One washer is to serve seven places on a robot arm. In each, an M8 screw in a shaft's end clamps a ring onto that shaft.

1. Four places: the ball of a rod end, bore 20 mm, with a flat face of 24.4 mm. The shaft ends 0.3 mm below that face.
2. Three places: the inner ring of a taper roller bearing, bore 25 mm. The shaft ends 0.5 mm below it. Nothing larger than 30 mm may touch this ring, or it rubs the cage.
3. At the bearings a cover lies 10 mm above the ring's face, and the screw's button head (Ø14) is 4.4 mm high.
4. Clamp force: 8 kN.
5. Four of the seven are in plain sight, in oil mist.
6. 2800 a year.

The bearings set both main sizes. The outside is 30 mm, the most the cage allows, which leaves a seat 2 mm wide beyond the 25 mm bore. Under the cover, 10 − 4.4 = 5.6 mm remain for the washer. At 4 mm thick it keeps 1.6 mm free.

The shaft ends below the ring, so the washer bridges the gap and bends. From the edge of the button head at radius 7 to the bore's edge at 12.5, 8 kN gives about 8000 × 5.5/π = 14,000 N mm across a section 21 x 4 mm, or 250 N/mm². C45 takes that; soft steel would be near its yield.

The bore is 9 mm for the M8 screw. The seat's edge has a 0.5 mm chamfer and the visible one 1 mm.

It is turned from bar and faced on both sides so that it clamps squarely, then tumbled and blackened.

CAD program (OpenSCAD, mm):

```openscad
// Pin washer.

$fn = 96;

WASHER_T = 4;
PIN_WASHER = [[4.5, 0], [14.5, 0], [15, 0.5], [15, WASHER_T - 1], [14, WASHER_T], [4.5, WASHER_T]];

// A piece revolved from its profile (radius, z).
module turned(profile) {
    rotate_extrude()
        polygon(profile);
}

turned(PIN_WASHER);
```
